The case hangs a 120 g computer under a quadcopter's flat frame plate, 68.5 mm above the floor, and must survive landings at 10 g. From a vertical line through the computer's centre, y aft, M3 screws come down through the plate at (±47, 0) and (±40, 30), and screw heads stand 1.7 mm below it at (±44.5, -23.8); the computer's board is 80 x 46 mm with M2.5 holes at 72 x 38 mm, has a 3 mm socket beneath, and is 31.8 mm high to the top of its fan, which draws through the plate past a foam gasket squeezed to 2.2 mm and blows into fins that run fore and aft. The plate also has two lightening windows, 14 x 16 mm, at (±34, 8). The computer's sockets, 6.1 mm above the board's underside, face -x at y = 8 and +x at y = -10 and 9, and a downward 5 g sensor with screws 32 mm apart and a central lead goes underneath; 50 a year.

An open-topped tray closed by the frame plate needs no lid. But the plate's two lightening windows leave it open: 420 mm² beside the fan's inlet, against 580 mm² of outlet slots, so with them the fan draws in some of its own warm air again. The tray can't cover them itself, as the board goes in from above. The plate's designer is therefore asked to leave out these two 14 x 16 mm windows, which adds under 2 g; the fan's own window stays. The tray's height adds up: 8 mm under the board for inserts, socket and sensor lead, 31.8 mm of computer and 2.2 mm of gasket make 42 mm. That leaves 26.5 mm to the floor.

Powder-printed PA12 suits the many bosses and side openings without a mould. The body is 88 x 54 mm with 1.2 mm walls, 2.8 mm clear of the board all round. The floor's edge is rounded 3 mm outside and 1.8 mm inside, so the wall stays even.

At 10 g the computer pulls with 12 N; with the sensor and the case's own 21 g it is 14 N. The two ears in line with the computer's centre take nearly all of that, 7 N each, and two more at the rear steady the case; all four hold M3 inserts. Ten slots in the rear wall, 20 x 3 mm each, face the ends of the fins and let the warm air out. The sockets have their own openings. Two hollows in the rim clear the frame's screw heads, and two short posts in the floor take the sensor's tapping screws.

CAD program (build123d, mm):

```python
"""Computer case. Its origin is the middle of its underside."""

import math
from build123d import *

M25 = 2.5
M3 = 3
TAPPER_PILOT = 1.8
DIAGONAL = 330
MOTOR_XY = DIAGONAL / 2 / math.sqrt(2)
ARM_ANGLE = 33  # from the cross axis
CORNERS = {"front right": (-1, -1), "front left": (1, -1), "rear left": (1, 1), "rear right": (-1, 1)}
SHEET = 1.5
ARM_H = 12
ARM_Z = 76
BOTTOM_Z = ARM_Z - ARM_H / 2 - SHEET
ROOT_BOLTS = (-104, -86)
PCB = 1.6
CASE_W, CASE_L, CASE_Y, CASE_Z, CASE_WALL, CASE_R, CASE_EDGE = 88, 54, -46, 26.5, 1.2, 6, 3
CASE_H = BOTTOM_Z - CASE_Z
CASE_EARS = [(s * x, y) for s in (-1, 1) for x, y in ((47, 0), (40, 30))]
COMPUTER_Z = 8
COMPUTER_PITCH = (72, 38)
PORT_Z = 4.5  # middle of the computer's sockets above its board
SENSOR_PITCH = 32


def on_arm(corner, u, v=0):
    """x and y of the point u along an arm and v across it, toward the aircraft's waist."""
    a = math.radians(ARM_ANGLE)
    return corner[0] * (MOTOR_XY + u * math.cos(a) + v * math.sin(a)), corner[1] * (MOTOR_XY + u * math.sin(a) - v * math.cos(a))


def grid(dx, dy, x=0, y=0):
    return [(x + i * dx / 2, y + j * dy / 2) for j in (-1, 1) for i in (-1, 1)]


ROOT_HOLES = [[on_arm(c, u) for c in CORNERS.values()] for u in ROOT_BOLTS]
UP = (Align.CENTER, Align.CENTER, Align.MIN)
DOWN = (Align.CENTER, Align.CENTER, Align.MAX)
CUT = Mode.SUBTRACT
PORTS_Z = COMPUTER_Z + PCB + PORT_Z
POWER_PORT_Y, SERIAL_PORT_Y, USB_PORT_Y = -10, 9, 8

with BuildPart() as p:
    with BuildSketch():
        RectangleRounded(CASE_W, CASE_L, CASE_R)
    extrude(amount=CASE_H)
    fillet(p.faces().sort_by(Axis.Z)[0].edges(), CASE_EDGE)
    with Locations(*[(x, y, CASE_H) for x, y in CASE_EARS]):
        Cylinder(4.5, 9, align=DOWN)
    with Locations(*[(x, CASE_L / 2 - 3, CASE_H) for x, y in CASE_EARS if y]):
        Box(7, 12, 9, align=DOWN)
    with BuildSketch(Plane.XY.offset(CASE_WALL)):
        RectangleRounded(CASE_W - 2 * CASE_WALL, CASE_L - 2 * CASE_WALL, CASE_R - CASE_WALL)
    extrude(amount=CASE_H, mode=CUT)
    fillet(p.faces().filter_by(Plane.XY).sort_by(Axis.Z)[1].edges(), CASE_EDGE - CASE_WALL)  # keeps the wall even round the floor's edge
    with Locations(*[(x, y, CASE_H) for x, y in CASE_EARS]):
        Hole(M3 / 2 + 0.5, 7.5)
    with Locations(*[(x, y, COMPUTER_Z) for x, y in grid(*COMPUTER_PITCH)]):
        Cylinder(3.8, COMPUTER_Z - CASE_WALL, align=DOWN)
        Hole(M25 / 2 + 0.5, COMPUTER_Z - CASE_WALL)
    with Locations(*[(s * SENSOR_PITCH / 2, 0, 0) for s in (-1, 1)]):
        Cylinder(2.6, COMPUTER_Z - 1, align=UP)
        Cylinder(TAPPER_PILOT / 2, COMPUTER_Z - 2, align=UP, mode=CUT)
    Box(9, 6, CASE_WALL, align=UP, mode=CUT)  # passes the sensor's plug
    with BuildSketch(Plane.XZ.offset(-CASE_L / 2)):  # the cooler's outlet
        with Locations((0, 22)):
            with GridLocations(6, 0, 10, 1):
                SlotOverall(20, 3, rotation=90)
    extrude(amount=CASE_WALL, mode=CUT)
    for side, y, w, h in ((-1, USB_PORT_Y, 13, 10), (1, POWER_PORT_Y, 12, 8), (1, SERIAL_PORT_Y, 10, 8)):
        with Locations((side * CASE_W / 2, y, PORTS_Z)):
            Box(2 * CASE_WALL + 0.2, w, h, mode=CUT)
    with Locations(*[(x, y - CASE_Y, CASE_H) for x, y in ROOT_HOLES[1][:2]]):
        Cylinder(4.5, 2.5, align=DOWN, mode=CUT)  # room for the frame's screw heads

result = p.part
```
